- Holds two O-rings still inside an air valve: one seals on a sliding 11 mm spool, the other against the valve's 19 mm bore.
- Rings: inner 10.82 × 1.78, squeezed 8 to 15%; outer 16 × 1.5, squeezed 15 to 20%.
- Datum: the rings' middle plane. A spacer's legs bear on the holder at -2.55 mm, on a 16.45 mm circle. The next piece bears at +1.25 mm and closes both ring grooves; its inner edge can be shaped to suit.
- Air rushes under the inner ring as the spool opens, and must not pull it out.
- Six stand in a stack, so the length between bearing faces matters: ±0.04 mm.
- End load: 283 N at 15 bar.
- Greased, 5 to 40 °C; 18,000 a year.

With 18,000 a year and a length to hold within 0.04 mm, I mould it in acetal, which is stiff and takes grease.

The shape is a flange with a short ring wall standing on it. Inside, the wall is 14.2 mm, so the inner cord is squeezed 10% on the spool. Outside it is 16.5 mm, which squeezes the outer cord 17% in the bore. The wall is 2.5 mm high and the flange 1.3 mm thick, 3.8 mm in all between bearing faces.

The flange reaches in to 11.6 mm as a rounded lip that leans toward the ring. This is half of a dovetail that keeps the ring in when air rushes past. The other half is left to the next piece, so the holder has no undercut and its mould needs no slides. Behind the lip the flange flares at 45° to let the air out. The roots of both seats have 0.35 mm radii.

The model, in CadQuery:

```python
"""Seal holder."""

import cadquery as cq

GROOVE_D, GROOVE_W, LIP_D, LIP_GAP, LIP_R = 14.2, 2.5, 11.6, 1.4, 0.15  # a dovetail, whose lips keep the ring in while air rushes under it
STATIC_SEAT = 16.5
CAGE_D = 18.7
CAGE_T = 1.3
CAGE_BACK = GROOVE_W / 2 + CAGE_T


def cage_flange(side):
    """The section of the wall below (-1) or above (1) a ring: a rounded lip, flared behind to let the air out."""
    lip, root, rim, face = LIP_D / 2, GROOVE_D / 2, CAGE_D / 2, GROOVE_W / 2
    corners = [(lip, LIP_GAP / 2), (root, face), (rim, face), (rim, CAGE_BACK), (root, CAGE_BACK), (lip, face)]
    points = [(r, side * z) for r, z in corners[::side]]
    return (
        cq.Sketch()
        .polygon(points + points[:1])
        .vertices(cq.selectors.NearestToPointSelector((0, 0, 0)))
        .fillet(LIP_R)
        .reset()
    )


flange = cage_flange(-1)
wall = (
    cq.Workplane("XY", origin=(0, 0, -GROOVE_W / 2))
    .circle(STATIC_SEAT / 2)
    .circle(GROOVE_D / 2)
    .extrude(GROOVE_W)
)
holder = (
    cq.Workplane("XZ")
    .placeSketch(flange)
    .revolve(360, (0, 0, 0), (0, 1, 0))
    .union(wall)
)
# the foot of the wall, inside and outside
holder = (
    holder.edges("%CIRCLE")
    .filter(
        lambda e: abs(e.Center().z + GROOVE_W / 2) < 0.01
        and GROOVE_D / 2 - 0.1 < e.radius() < STATIC_SEAT / 2 + 0.1
    )
    .fillet(0.35)
)

result = holder
```
